- Upper cover of a robot's tool head, over camera and sensor wiring; 120 a year.
- Datum: the tool face, z = 0, and its axis; x points to the handpiece.
- The plate inside spans x = −45 to 85 and y = ±62 mm, its corners rounded by 15 mm at the rear and 39 mm at the front, with its top at z = −9. Its round boss, 78 mm across, rises to z = 0. M3 threads lie at (53, 0), (62, 42) and (−20, 52).
- The robot's flange reaches down to z = −4 round the boss.
- The handpiece's head begins at x = 97.
- A lower cover meets it at z = −44. Its locating lip stands 2 mm higher and follows the outline 2.8 mm inside.
- A 12 mm braided sleeve enters on the side y = −69, at x = 11, z = −31, through a bush for a 15 mm hole.
- Knocks by hand; disinfectant wipes.

A box with a side hole, inner pads and rounded edges would need a costly mould for 120 pieces, so it is printed in PA12 and painted.

It measures 144 × 138 × 38 mm with a 2.5 mm wall. That leaves 4.5 mm round the plate, and 0.3 mm to the lower cover's lip, which so aligns the seam. The top lies at z = −6, 2 mm under the flange, and the front ends 5 mm from the handpiece. A 78.6 mm hole clears the boss.

Three pads stand 0.5 mm below the ceiling at the screws, so the hood sits on them and not on its whole printed surface. The screws are countersunk. The upper edge is rounded by 8 mm for wiping. Shallow grooves, 0.7 wide and 0.6 deep, divide the outside and leave 1.9 mm of wall.

The model, in build123d:

```python
"""Upper hood."""

import math
from dataclasses import dataclass, replace
from build123d import *

MOUNT_Z = 802  # the arm's mounting face above the floor
SHOULDER_RISE = 342
UPPER_ARM = 394
FOREARM = 366
BASE_H, J3_AT, J5_AT, J7_AT = 186, 221, 212, 195  # from the mounting face or pitch axis to the parting of the next roll joint
POSE = (-30.7, 56, -5.7, 42.5, 10.9, 85.3, -4)
BIG_R, SMALL_R = 56, 48.5  # barrels of J1 to J4, and of J5 to J7
BIG_OFFSET, SMALL_OFFSET = 12, 5  # partings of the pitch joints, off the arm's middle plane
RING_SEAT = 1.5
RED_W = 6.5
BIG_CAP = [(23, 56, 23, -56, 56, 0.5, 2), (24, 56, 46, -56, 56, 0.5, 2), (25, 56, 69, -56, 56, 0.5, 2), (26, 56, 90, -56, 56, 0.5, 2), (26.5, 56, 100, -50, 56, 0.53, 2.4), (27, 56.5, 105, -32, 56, 0.63, 3),
           (28, 57, 108, -7, 56, 0.74, 2.5), (28.5, 58, 107, 20, 52, 0.72, 2.2), (28.5, 59, 101, 46, 46, 0.61, 2.1), (27, 60.5, 90, 69, 42, 0.53, 2)]
SMALL_CAP = [(16, 48.5, 16, -48.5, 48.5, 0.5, 2), (17, 48.5, 32, -48.5, 48.5, 0.5, 2), (18, 48.5, 48, -48.5, 48.5, 0.5, 2), (19, 48.5, 63, -48.5, 48.5, 0.5, 2), (19.5, 48.5, 72, -43, 48.5, 0.53, 2.3), (20, 49, 77, -28, 48.5, 0.62, 2.6),
             (21, 49.5, 80, -6, 48, 0.68, 2.1), (21.5, 50, 78, 18, 45, 0.62, 2), (21.5, 51, 74, 41, 39, 0.53, 2), (20, 52.5, 67, 62, 36, 0.5, 2)]
UPPER_SHOULDER = [(14, 63, 78, 89, 43, 0.5, 2), (-8, 72, 66, 106, 48, 0.5, 2), (-30, 87, 59, 121, 53, 0.5, 2), (-48, 108, 56, 135, 55.5, 0.5, 2), (-55, 132, 56, 148, 56, 0.5, 2), (-56, 160, 56, 164, 56, 0.5, 2),
                  (-56, 190, 56, 190, 56, 0.5, 2), (-56, J3_AT, 56, J3_AT, 56, 0.5, 2)]
FORE_SHOULDER = [(15, 63, 77, 88, 39, 0.5, 2), (-4, 71, 63, 104, 39, 0.5, 2), (-24, 84, 54, 119, 42, 0.5, 2), (-41, 102, 50, 132, 45, 0.5, 2), (-48, 126, 48.5, 145, 47, 0.5, 2), (-48.5, 155, 48.5, 160, 48, 0.5, 2),
                 (-48.5, 184, 48.5, 184, 48.5, 0.5, 2), (-48.5, J5_AT, 48.5, J5_AT, 48.5, 0.5, 2)]
WRIST_SHOULDER = [(8, 54.5, 61, 80, 38, 0.5, 2), (-11, 62, 55, 96, 42, 0.5, 2), (-30, 74, 51, 110, 46, 0.5, 2), (-43, 90, 48.5, 122, 48, 0.5, 2), (-47.5, 112, 48.5, 134, 48.5, 0.5, 2), (-48.5, 140, 48.5, 148, 48.5, 0.5, 2),
                  (-48.5, 165, 48.5, 165, 48.5, 0.5, 2), (-48.5, J7_AT - RED_W, 48.5, J7_AT - RED_W, 48.5, 0.5, 2)]
CLAMP_T = 4
WINDOW_W, SPOKES = 7.5, (60, 180, 300)
STOP_AT = 45
WEB_T = 8.5
END_T = 6
EAR_T = 2
POST_H = 15
GEAR_WALL = 6.5
BOARD_T = 1.6
PLUGS = {"Board plug": (7.6, 16, 2), "Brake plug": (7.6, 7, 2), "Sensor plug": (5, 8, 3.5), "Harness coupling": (21, 10.2, 5.2), "Signal coupling": (25, 14, 11)}
SOCKETS = {"in": ("Board plug", -18.2, -5, 180), "out": ("Board plug", -2, -23.5, 90), "brake": ("Brake plug", -17, 13, 225), "sensor": ("Sensor plug", 20.8, -22.3, 133)}  # x, y, way that the mouth faces


@dataclass(frozen=True)
class Barrel:
    """One of the two outer sizes of joint."""

    name: str
    r: float
    offset: float
    cross: tuple  # crossed roller bearing: bore, outside, width
    seal: tuple  # shaft, bore
    lip: float  # radius of the sensor's rim, on which the next link sits
    flange: float  # radii of the housing's flange and pilot
    pilot: float
    bolts: tuple  # clamp ring into the link: circle's radius, count, first angle, length
    hub_bolts: tuple  # sensor into the hub: thread, circle's radius, count, length, depth of the thread
    radial: tuple  # the next link onto the sensor: thread, length, countersink, angles; none lies under the link's neck
    spoke: float
    root: float  # radius under a spoke, where it leaves the hub
    bay: float  # radius of the housing's rear mouth
    rear: tuple  # rear rotor bearing: bore, outside
    brake: tuple  # radius, N m
    leads: tuple  # where the motor's leads come through the end plate: radius, hole; their diameter
    pin: int  # dowel and diamond pin
    tie: int  # length of the screws that tie the motor on

    bearing_back = property(lambda s: -CLAMP_T - s.cross[2])
    ledge = property(lambda s: s.bearing_back - 3)
    cup_face = property(lambda s: s.bearing_back - 2.5)
    body = property(lambda s: s.pilot - 0.5)
    seat = property(lambda s: s.r - RING_SEAT)  # under the black ring
    rim = property(lambda s: s.lip - 7)  # inside of the sensor's rim
    window_r = property(lambda s: s.rim - WINDOW_W / 2 - 0.2)
    foil_r = property(lambda s: s.hub_bolts[1] + 5)
    end_r = property(lambda s: (s.bay + s.body) / 2)
    tie_r = property(lambda s: s.bay + 3)


@dataclass(frozen=True)
class Drive:
    """One of the four sizes of gear and motor."""

    size: int
    barrel: Barrel
    ratio: int
    torque: tuple  # N m at the joint: lasting, as motor and gear give it at 70 % efficiency, and the gear's peak
    spline: tuple  # outside, width, bolt circle, thread, count, screw length
    cup: tuple  # depth to the spline, boss, bore, bolt circle, thread, count, screw length
    motor: tuple  # outside, stack, end winding, air gap's diameter, rotor's bore, N m
    front: tuple  # front rotor bearing: bore, outside
    tube: tuple  # cable tube: outside, inside, journal
    shaft_bore: float
    nose_bolts: tuple  # wave generator onto the shaft: thread, circle's radius
    spigot: float  # of the motor housing; the wave generator passes through its bore

    gear = property(lambda s: f"{s.size} i{s.ratio}")
    stub = property(lambda s: s.tube[2] - 1)  # the tube's ends, in the hub and in the encoder ring
    tube_bearing = property(lambda s: (s.tube[2], s.tube[2] + 6))
    teeth_r = property(lambda s: s.size * 2.54 / 2)
    spline_front = property(lambda s: s.barrel.cup_face - s.cup[0])
    web = property(lambda s: s.spline_front - s.spline[1])
    parting = property(lambda s: s.web - GEAR_WALL)
    stack_front = property(lambda s: s.web - WEB_T - 1 - s.motor[2])
    stack_back = property(lambda s: s.stack_front - s.motor[1])
    end = property(lambda s: s.stack_back - s.motor[2] - 2)
    plate_back = property(lambda s: s.end - END_T)
    board = property(lambda s: s.plate_back - EAR_T - POST_H)


BIG = Barrel("Large", BIG_R, BIG_OFFSET, (60, 90, 13), (70, 78), 50, 53, 45, (49, 12, 0, 30), (5, 24, 8, 20, 17), (4, 12, 9.4, tuple(a for a in range(40, 340, 20) if a not in SPOKES)), 20, 1.5, 38, (30, 42), (26, 1.5), (31.5, 7, 2.2), 4, 40)
SMALL = Barrel("Small", SMALL_R, SMALL_OFFSET, (40, 65, 10), (50, 58), 42.5, 45, 37, (41, 8, 22.5, 25), (4, 16.5, 6, 16, 8), (3, 10, 7.1, range(40, 360, 40)), 6.5, 0, 30, (25, 37), (22, 0.6), (26, 5, 1.6), 3, 35)
SIZE_25 = Drive(25, BIG, 100, (87, 204), (85, 10, 75, 4, 16, 16), (21.8, 40, 20, 30, 6, 8, 16), (76, 13, 5, 55, 43, 1.25), (30, 42), (19.05, 14, 17), 20.5, (2.5, 12.6), 63)
SIZE_20 = Drive(20, BIG, 120, (63, 113), (70, 7.5, 62, 3, 16, 12), (21.3, 33, 17, 25, 5, 8, 16), (70, 10, 5, 51, 40, 0.75), (30, 42), (15.875, 12, 15), 17.5, (2.5, 12), 50)
SIZE_17 = Drive(17, SMALL, 100, (35, 70), (60, 6.5, 54, 3, 16, 12), (21.4, 30, 14, 22, 5, 6, 14), (60, 10, 4.5, 43, 33, 0.5), (25, 37), (12.7, 9, 12), 14.5, (2.5, 9.8), 43)
SIZE_14 = Drive(14, SMALL, 100, (14, 36), (50, 6, 44, 3, 8, 12), (17.5, 26.5, 13.5, 20, 4, 6, 12), (50, 8, 4, 38, 30, 0.25), (25, 37), (12.7, 9, 12), 14.5, (2.5, 9.8), 39.3)
SHOULDER = replace(SIZE_25, ratio=160, torque=(140, 229))
DRIVES = (SIZE_25, SHOULDER, SIZE_20, SIZE_20, SIZE_17, SIZE_17, SIZE_14)


@dataclass(frozen=True)
class Lid:
    """A dome or cap. Its three lugs turn behind tabs in a round opening of its link; the O-ring on its spigot seals it and keeps it from turning back."""

    seat: float  # y of the face that it sits on
    opening: float
    rim: float
    room: tuple  # height of its inside at the edge and at the crown


BIG_DOME_LID, SMALL_DOME_LID = Lid(-88, 49.5, 70, (5, 25.5)), Lid(-98, 41.5, 70, (8.5, 22.5))
BIG_CAP_LID, SMALL_CAP_LID = Lid(95, 41, 47, (4, 9.5)), Lid(67, 33, 39, (4, 9.5))
MARK_AT = 21
MARK_5_AT = 30
MARK_6_AT = 34
PLATE_BOSS = 39
PLATE_Z = (-9, -15)
HOOD_X, HOOD_Y, HOOD_CORNERS, HOOD_WALL, HOOD_EDGE = (-52, 92), 69, (22, 46), 2.5, 8  # corners: rear, front
HOOD_TOP = -6
HOOD_SEAM = -44
HOOD_SCREWS = [(53, 0), (62, 42), (-20, 52)]
HOOD_GROOVE = (0.7, 0.6)
SLEEVE_AT = (11, -31)
SLEEVE_D = 12
COLLAR_TOP = MOUNT_Z + BASE_H
UP = (Align.CENTER, Align.CENTER, Align.MIN)
PITCHWISE = Rot(-90, 0, 0) * Rot(0, 0, -90)  # lays z along a link's pitch axis, y, and x along the link


def chamfered(points):
    """A profile's corners, with those that carry a third number broken by so much."""
    out = []
    for before, here, after in zip([points[-1], *points], points, [*points[1:], points[0]]):
        for other in (before, after) if len(here) > 2 else (None,):
            share = here[2] / math.dist(here[:2], other[:2]) if other else 0
            out.append(tuple(h + (o - h) * share for h, o in zip(here[:2], (other or here)[:2])))
    return out


def turned(points):
    """A profile of (radius, z) revolved about z."""
    with BuildPart() as body:
        with BuildSketch(Plane.XZ) as profile:
            with BuildLine():
                Polyline(*chamfered(points), close=True)
            make_face()
        revolve(profile.sketch, axis=Axis.Z)
    return body.part


PITCH = {2: 0.4, 2.5: 0.45, 3: 0.5, 4: 0.7, 5: 0.8, 6: 1, 8: 1.25, 10: 1.5}
CLEAR = {2: 2.4, 2.5: 2.9, 3: 3.4, 4: 4.5, 5: 5.5, 6: 6.6, 8: 9}


@dataclass
class Holes:
    """Like holes. Each place lies in a hole's mouth, with z out of the metal."""

    places: list
    d: float
    depth: float
    kind: str = "drill"  # or tap, ream
    sink: float = 0
    fine: float = 0

    pitch = property(lambda s: s.fine or PITCH[s.d])
    drill_d = property(lambda s: {"drill": s.d, "ream": round(s.d - 0.1, 1)}.get(s.kind) or round(s.d - s.pitch + 0.001, 2 if s.d < 3 else 1))
    drill_depth = property(lambda s: s.depth + (2 * s.pitch if s.kind == "tap" else s.kind == "ream"))

    def room(self):
        r, core = self.d / 2, self.drill_d / 2
        mouth = [(self.sink / 2, 0.6), (self.sink / 2, 0), (r, r - self.sink / 2)] if self.sink else [(r, 0.6)]
        step = [(r, -self.depth), (core, -self.depth)] if core < r else []
        return turned([(0, 0.6), *mouth, *step, (core, -self.drill_depth), (0, -self.drill_depth - 0.6 * core)])


def drill(*groups):
    """Takes the holes out of the piece that is being built."""
    for holes in groups:
        room = holes.room()
        add([place * room for place in holes.places], mode=Mode.SUBTRACT)


def on_plane(points, z, way=1):
    return [Pos(x, y, z) * Rot(0 if way > 0 else 180, 0, 0) for x, y in points]


def socket_place(which):
    _, x, y, way = SOCKETS[which]
    return Pos(x, y, BOARD_T) * Rot(0, 0, way)


ROLL_CLOCK = Rot(0, 0, -STOP_AT)  # a roll joint has one stop lug, on the link's x


@dataclass(frozen=True)
class Link:
    """A cast link. Its lip sits on the sensor of one joint and its socket takes the drive of the next; its origin lies on its pitch axis."""

    lip: Barrel
    socket: Barrel
    length: float  # from the pitch axis to the parting of its roll joint
    lid: Lid
    rows: tuple = ()  # only the links that start at a pitch joint
    mark: float = MARK_AT

    lip_at = property(lambda s: Pos(0, s.lip.offset, 0) * PITCHWISE if s.rows else Pos(0, 0, -s.length))
    socket_at = property(lambda s: Pos(0, 0, s.length) * ROLL_CLOCK if s.rows else Pos(0, s.socket.offset, 0) * PITCHWISE)
    lid_at = property(lambda s: Pos(0, s.lid.seat, 0) * Rot(-90 if s.rows else 90, 0, 0))


LINKS = {1: Link(BIG, BIG, SHOULDER_RISE - BASE_H, BIG_DOME_LID), 2: Link(BIG, BIG, J3_AT, BIG_CAP_LID, (*BIG_CAP, *UPPER_SHOULDER)),
         3: Link(BIG, BIG, UPPER_ARM - J3_AT, BIG_DOME_LID), 4: Link(BIG, SMALL, J5_AT, BIG_CAP_LID, (*BIG_CAP, *FORE_SHOULDER)),
         5: Link(SMALL, SMALL, FOREARM - J5_AT, SMALL_DOME_LID, mark=MARK_5_AT), 6: Link(SMALL, SMALL, J7_AT, SMALL_CAP_LID, (*SMALL_CAP, *WRIST_SHOULDER), MARK_6_AT)}


def hood_outline(inset=0):
    with BuildSketch() as shape:
        with Locations((sum(HOOD_X) / 2, 0)):
            Rectangle(HOOD_X[1] - HOOD_X[0] - 2 * inset, 2 * (HOOD_Y - inset))
        fillet(shape.vertices().group_by(Axis.X)[0], HOOD_CORNERS[0] - inset)
        fillet(shape.vertices().group_by(Axis.X)[-1], HOOD_CORNERS[1] - inset)
    return shape.sketch


def hood_body(inset):
    with BuildPart() as body:
        with BuildSketch(Plane.XY.offset(HOOD_SEAM)):
            add(hood_outline(inset))
        extrude(amount=HOOD_TOP - inset - HOOD_SEAM)
        fillet(body.edges().group_by(Axis.Z)[-1], HOOD_EDGE - inset)
    return body.part


BASE_SOCKET = Pos(0, 0, COLLAR_TOP) * ROLL_CLOCK
BODIES = ["base", *[f"link {n}" for n in LINKS], "flange"]
FRAME, FIXED, MOVING = [Pos()], [BASE_SOCKET], []  # each body's frame; each joint's frame on its two sides
for n, angle in enumerate(POSE, 1):
    MOVING.append(FIXED[-1] * (ROLL_CLOCK.inverse() if n % 2 else Pos()) * Rot(0, 0, angle))
    FRAME.append(MOVING[-1] * LINKS[n].lip_at.inverse() if n in LINKS else MOVING[-1])
    if n in LINKS:
        FIXED.append(FRAME[n] * LINKS[n].socket_at)
FLIP = Rot(180, 0, 0)
Z = Vector(0, 0, 1)


def point(frame, at=(0, 0, 0)):
    return [round(v, 3) for v in (frame * Pos(*at)).position]


def way(frame, along=Z):
    return [round(v, 5) for v in (frame * Pos(*along)).position - frame.position]


def stop(number, frame, at=(0, 0, 0), along=None):
    return [BODIES[number], point(frame, at), None if along is None else way(frame, Vector(along).normalized())]


def board_frame(n):
    return FIXED[n] * Pos(0, 0, DRIVES[n].board) * FLIP


def mouth(n, which, aside=0, out=0, up=0, along=(-1, 0, 0)):
    """At a plug of a joint's board, or so far in front of it."""
    length, _, height = PLUGS[SOCKETS[which][0]]
    return stop(n, board_frame(n) * socket_place(which), (length / 2 + out, aside, height / 2 + 0.2 + up), along)


with BuildPart() as hood:
    add(hood_body(0))
    with BuildPart(mode=Mode.SUBTRACT):  # the seams, across its top and down to the sleeve and from the flange to the front, are grooves in one piece
        with Locations((SLEEVE_AT[0], 0, SLEEVE_AT[1])):
            Box(HOOD_GROOVE[0], 200, 40, align=UP)
        with Locations((HOOD_X[1], 0, HOOD_SEAM)):
            Box(HOOD_X[1] * 2, HOOD_GROOVE[0], 60, align=UP)
        add(hood_body(HOOD_GROOVE[1]), mode=Mode.SUBTRACT)
    add(hood_body(HOOD_WALL), mode=Mode.SUBTRACT)
    Hole(PLATE_BOSS + 0.3, 20)
    with Locations(*on_plane(HOOD_SCREWS, PLATE_Z[0])):
        Cylinder(4.5, 1, align=UP)
    drill(Holes(on_plane(HOOD_SCREWS, HOOD_TOP), CLEAR[3], 4, sink=6.8), Holes([Pos(SLEEVE_AT[0], -HOOD_Y, SLEEVE_AT[1]) * Rot(90, 0, 0)], SLEEVE_D + 3, 4))

result = hood.part
```
